Robots check their tools by putting a tip through a fixed ring on the work table. Provide that ring. Its hole is 28 mm, with a level axis 85 mm above the table top. Taking the ring's front face as datum, the table has two M6 threads 28 mm behind it, 16 mm either side of the hole's centre line. They are tightened from above. A slow touch of 50 N at the ring must not leave it bent. Keep the whole thing within 130 mm of height, so that passing grippers clear it. It is used indoors, next to hands, in a quantity of 120 a year.

One bend in a 2 mm mild steel strip gives both the upright ring and its foot. It is laser-cut, so the ring's hole needs no later machining. Tumbling takes the sharp edges off, and 8 µm of zinc keeps rust away.

The upright is 60 mm wide and 115 mm high, which leaves an even 16 mm beside and above the hole. The upper corners are rounded to 25 mm. A touch of 50 N acts about 84 mm above the foot. The weakest section lies at the foot's two screw holes, where 46.8 by 2 mm is left. That gives about 135 MPa, against a yield of 235, so the ring springs back.

The foot is 50 mm deep. Its two 6.6 mm holes lie 28 mm from the ring's face, so the screw heads sit clear of the bend and a key reaches them from above.

The model, in FreeCAD:

```python
"""Ring bracket."""

import math

import FreeCAD as App
import Part
from FreeCAD import Vector

CLEAR = {3: 3.4, 4: 4.5, 5: 5.5, 6: 6.6, 8: 9, 10: 11, 12: 13.5, 16: 17.5, 20: 24}
RING_BRACKET = (60, 50, 115)
RING_BRACKET_SCREWS = [(-16, 28), (16, 28)]
RING_HOLE = 28

SHEET, BEND_R = 2, 2

width, foot, height = RING_BRACKET


def point(y, z):
    """A point of the bent profile, on the bracket's left side."""
    return Vector(-width / 2, y, z)


bend = BEND_R + SHEET  # the bend's axis is this far from both outer faces
outer_mid = bend - (BEND_R + SHEET) * math.sqrt(0.5)
inner_mid = bend - BEND_R * math.sqrt(0.5)

profile = Part.Wire([
    Part.LineSegment(point(0, height), point(0, bend)).toShape(),
    Part.Arc(point(0, bend), point(outer_mid, outer_mid), point(bend, 0)).toShape(),
    Part.LineSegment(point(bend, 0), point(foot, 0)).toShape(),
    Part.LineSegment(point(foot, 0), point(foot, SHEET)).toShape(),
    Part.LineSegment(point(foot, SHEET), point(bend, SHEET)).toShape(),
    Part.Arc(point(bend, SHEET), point(inner_mid, inner_mid), point(SHEET, bend)).toShape(),
    Part.LineSegment(point(SHEET, bend), point(SHEET, height)).toShape(),
    Part.LineSegment(point(SHEET, height), point(0, height)).toShape(),
])
bracket = Part.Face(profile).extrude(Vector(width, 0, 0))

# the two upper corners
corners = [
    e for e in bracket.Edges
    if abs(e.CenterOfMass.z - height) < 1e-4 and abs(abs(e.CenterOfMass.x) - width / 2) < 1e-4
]
bracket = bracket.makeFillet(25, corners)

holes = [Part.makeCylinder(RING_HOLE / 2, SHEET, Vector(0, 0, height - width / 2), Vector(0, 1, 0))]
for x, y in RING_BRACKET_SCREWS:
    holes.append(Part.makeCylinder(CLEAR[6] / 2, SHEET, Vector(x, y, 0)))
bracket = bracket.cut(holes)

result = bracket
Part.show(result)
```
